Floor, front, control panel and rear of a bench pump's case; 200 a year, no tooling money. Datum: x from mid-plane, y back from the cover's front edge, z up from the bench.

- Cover: 235 mm wide inside, top at z 298.5, over foam squeezed to 2 mm. M4 screws each side at (y, z) 13, 55; 61, 264; 284, 266; 284, 55.
- Feet 18 mm high, M5, at x ±95, y 21 and 262.
- Drive axis at x −28, z 101: a 55 mm housing passes the front, with four M6 screws around it, at the corners of a 110 mm square.
- Panel leaning 35°: display glass 77 × 64 mm, four keys. One unbroken film, 142 × 78 mm, is glued over them and closes the panel's holes.
- Rear at y 294: 92 mm fan, C14 inlet, fuse holder, rocker switch, two D-sub sockets.
- Motor, supply and servo drive stand on the floor, with air entering below.
- Mains earth: an M4 stud, welded upright on the floor at x 62, y 262.
- The pump weighs 18 kg. It is wiped with ethanol; no opening may pass a 2.5 mm probe.

Four walls and no tooling money point to one strip of sheet, laser-cut and folded. Stainless 304, 1.5 mm thick, stands the ethanol without paint.

- **Section:** rear, a sloping heel, floor, front and the 35° panel follow one another, with four bends of 1.5 mm inside radius.
- **Width:** the walls are 231 mm wide, which leaves 2 mm to the cover at each side, under the probe's 2.5.
- **Side flanges:** 21 mm deep on rear, floor, front and panel. Those on rear, front and panel take the cover's clinch nuts in 5.4 mm holes. Their outer faces stand 0.3 mm inside the cover. Reliefs at their roots keep the bends from tearing, and slanted ends keep neighbours apart.
- **Top edges:** they end at z 296.5, 2 mm under the cover, where the foam is squeezed.
- **Air:** 45 floor slots and 19 slots at the fan, all 2.2 mm wide.
- **Drive:** a 56 mm hole and four 7 mm holes leave play, so the sheet does not have to align anything.

CAD program (CadQuery, mm):

```python
"""Chassis."""

from math import cos, dist, radians, sin, sqrt, tan
import cadquery as cq

CASE_W = 238
FOOT_H = 18
SHEET, BEND_R, FLANGE, RELIEF, COVER_PLAY = 1.5, 1.5, 21, 1.5, 0.3
COVER_R = 9 * SHEET  # the tightest corner that the rolls give
LEAN = 35
HEEL = 17
FRONT_Y, REAR_Y, KNEE_Z, WALL_TOP = 3, 294, 202, 296.5
FOAM_GAP = 2
INNER_X = CASE_W / 2 - SHEET
OUTER_R = BEND_R + SHEET
SIDE_X, COVER_SCREWS = INNER_X - COVER_PLAY, [(13, 55), (61, 264), (284, 266), (284, 55)]
FEET = [(x, y) for x in (-95, 95) for y in (21, 262)]
SCREEN_UP = 62
GLASS = (77, 64)
KEY_HOLE = 20
KEYS = [(x, y) for x in (-55, 55) for y in (-13.5, 13.5)]
DISPLAY_POSTS = [(x, y) for x in (-46, 46) for y in (-28, 28)]
BOARD_POSTS = [(x, y) for x in (-65, 65) for y in (-33, 33)]
FAN_AT, FAN_PITCH, FAN_BORE = (-15, 203), 82.5, 88  # rear fittings, by x and z
INLET_AT, FUSE_AT, SWITCH_AT, REMOTE_AT = (71, 76), (23, 76), (-81, 76), [(71, 155), (71, 120)]
INLET_PITCH = 40
REMOTE_PITCH = 33.3
FUSE_FLAT = 5.3  # keeps the holder from turning
SWITCH_CUT = (28.5, 22)
VENT_W, VENT_PITCH = 2.2, 4.5  # IP3X: no opening passes a 2.5 probe
VENTS = [(VENT_PITCH * k - 28, y) for k in range(-7, 8) for y in (115, 155, 195)]
TRAY_SCREWS = [(58, 57), (58, 202), (22, 213)]
DRIVER_AT, DRIVER_PITCH = (-88, 160), 112
HEAD_X, AXIS_Z = -28, 101
POST_L = 30
POSTS = [(x, y) for x in (-55, 55) for y in (-55, 55)]
REGISTER_D = 55
BRACKET_Y = FRONT_Y + SHEET + POST_L
BRACKET_SCREWS = [(HEAD_X + x, BRACKET_Y + 33) for x in (-45, 45)]
FOLD = [(REAR_Y, WALL_TOP), (REAR_Y, FOOT_H + HEEL), (REAR_Y - HEEL, FOOT_H), (FRONT_Y, FOOT_H), (FRONT_Y, KNEE_Z),
        (FRONT_Y + (WALL_TOP - KNEE_Z) * tan(radians(LEAN)), WALL_TOP)]
WALLS = [cq.Plane((0, *a), (1, 0, 0), (0, a[1] - b[1], b[0] - a[0])) for a, b in zip(FOLD, FOLD[1:])]
WALL_L = [dist(a, b) for a, b in zip(FOLD, FOLD[1:])]
FLANGE_ENDS = {0: (16, 16, 6, 10), 2: (8, 8, 24, 24), 3: (7, 7, 5, 8), 4: (5, 8, 16, 16)}  # set-back of root and tip, at each end
FAN, INLET, FUSE, SWITCH, *REMOTES = [cq.Plane((x, REAR_Y, z), (-1, 0, 0), (0, 1, 0))
                                      for x, z in (FAN_AT, INLET_AT, FUSE_AT, SWITCH_AT, *REMOTE_AT)]
SWITCH = SWITCH.rotated((0, 0, 90))  # up is on
FAN_HOLES = [(x * FAN_PITCH / 2, y * FAN_PITCH / 2) for x in (-1, 1) for y in (-1, 1)]
DRIVER_SCREWS = [(DRIVER_AT[0], DRIVER_AT[1] + y * DRIVER_PITCH / 2) for y in (-1, 1)]


def rounded(*corners):
    """A polygon through (x, y) or (x, y, corner radius)."""
    points = [c[:2] for c in corners]
    shape = cq.Sketch().polygon([*points, points[0]])
    for x, y, radius in (c for c in corners if len(c) == 3):
        shape = shape.vertices(cq.selectors.NearestToPointSelector((x, y, 0))).fillet(radius).reset()
    return shape


def angle_section(leg_x, leg_y, t, radius):
    """Sheet bent square, its outer corner at the origin."""
    return rounded((0, 0, radius + t), (leg_x, 0), (leg_x, t), (t, t, radius), (t, leg_y), (0, leg_y))


half = INNER_X - FOAM_GAP  # the brake's punch just fits between the flanges
heel_mitre, knee_mitre = SHEET * tan(radians(45 / 2)), SHEET * tan(radians(LEAN / 2))
section = rounded(
    FOLD[0],
    *[(*corner, OUTER_R) for corner in FOLD[1:-1]],
    FOLD[-1],
    (FOLD[-1][0] + SHEET * cos(radians(LEAN)), WALL_TOP - SHEET * sin(radians(LEAN))),
    (FRONT_Y + SHEET, KNEE_Z - knee_mitre, BEND_R),
    (FRONT_Y + SHEET, FOOT_H + SHEET, BEND_R),
    (REAR_Y - HEEL - heel_mitre, FOOT_H + SHEET, BEND_R),
    (REAR_Y - SHEET, FOOT_H + HEEL + heel_mitre, BEND_R),
    (REAR_Y - SHEET, WALL_TOP),
)
chassis = (
    cq.Workplane("YZ", origin=(-half, 0, 0))
    .placeSketch(section)
    .extrude(2 * half)
    .edges()
    .filter(lambda e: abs(e.Length() - SHEET) < 1e-6)  # corners under the cover's bends
    .fillet(COVER_R - SHEET - FOAM_GAP)
)

for wall, (root0, tip0, root1, tip1) in FLANGE_ENDS.items():
    length = WALL_L[wall]
    reliefs = (  # bend reliefs
        cq.Workplane(WALLS[wall])
        .pushPoints([(s * SIDE_X, (length + root0 - root1) / 2) for s in (-1, 1)])
        .rect(2 * OUTER_R + 1, length - root0 - root1 + 2 * RELIEF)
        .extrude(-SHEET)
    )
    outline = (
        cq.Workplane("YZ")
        .polyline([(root0, 0), (root0, -OUTER_R), (tip0, -FLANGE), (length - tip1, -FLANGE),
                   (length - root1, -OUTER_R), (length - root1, 0)])
        .close()
        .extrude(CASE_W)
    )
    flanges = (
        cq.Workplane(cq.Plane((SIDE_X, 0, 0), (-1, 0, 0), (0, -1, 0)))
        .placeSketch(angle_section(2 * OUTER_R, FLANGE, SHEET, BEND_R))
        .extrude(-length)
        .intersect(outline)
        .mirror("YZ", union=True)
    )
    chassis = chassis.cut(reliefs).union(flanges.val().moved(cq.Location(WALLS[wall])))

chassis = chassis.cut(
    cq.Workplane("YZ", origin=(-INNER_X, 0, 0)).pushPoints(COVER_SCREWS).circle(5.4 / 2).extrude(2 * INNER_X)
)

floor = cq.Workplane("XY", origin=(0, 0, FOOT_H))
for d, places in ((6.4, FEET), (6.6, BRACKET_SCREWS), (4.5, TRAY_SCREWS), (5.4, DRIVER_SCREWS)):
    chassis = chassis.cut(floor.pushPoints(places).circle(d / 2).extrude(SHEET))
chassis = chassis.cut(floor.pushPoints(VENTS).slot2D(34, VENT_W, 90).extrude(SHEET))

head = (
    cq.Workplane("XZ", origin=(HEAD_X, FRONT_Y, AXIS_Z))
    .circle(REGISTER_D / 2 + 0.5)
    .pushPoints(POSTS)
    .circle(3.5)
    .extrude(-SHEET)
)
panel = (
    cq.Workplane(WALLS[4])
    .center(0, SCREEN_UP)
    .rect(GLASS[0] + 2, GLASS[1] + 2)
    .pushPoints(KEYS)
    .circle(KEY_HOLE / 2)
    .pushPoints(DISPLAY_POSTS + BOARD_POSTS)
    .circle(2.1)
    .extrude(-SHEET)
)
chassis = chassis.cut(head).cut(panel)

fan = cq.Workplane(FAN)
for x in (VENT_PITCH * k for k in range(-9, 10)):
    fan = fan.pushPoints([(x, 0)]).slot2D(round(sqrt(FAN_BORE ** 2 - 4 * x ** 2)), VENT_W, 90)
fan = fan.pushPoints(FAN_HOLES).circle(2.25).extrude(-SHEET)
chassis = chassis.cut(fan)

inlet = (
    cq.Workplane(INLET)
    .rect(27.5, 20)
    .extrude(-SHEET)
    .edges("|Y")
    .fillet(2)
    .pushPoints([(-INLET_PITCH / 2, 0), (INLET_PITCH / 2, 0)])
    .circle(1.7)
    .extrude(-SHEET)
)
chassis = chassis.cut(inlet)

for plane in REMOTES:
    remote = (
        cq.Workplane(plane)
        .rect(27, 11.4)
        .extrude(-SHEET)
        .edges("|Y")
        .fillet(2)
        .pushPoints([(-REMOTE_PITCH / 2, 0), (REMOTE_PITCH / 2, 0)])
        .circle(1.6)
        .extrude(-SHEET)
    )
    chassis = chassis.cut(remote)

flat_x = FUSE_FLAT + 0.1
flat_y = sqrt(6.1 ** 2 - flat_x ** 2)
fuse = (
    cq.Workplane(FUSE)
    .moveTo(flat_x, -flat_y)
    .threePointArc((-6.1, 0), (flat_x, flat_y))
    .close()
    .extrude(-SHEET)
)
switch = cq.Workplane(SWITCH).rect(*SWITCH_CUT).extrude(-SHEET)
chassis = chassis.cut(fuse).cut(switch)

result = chassis
```
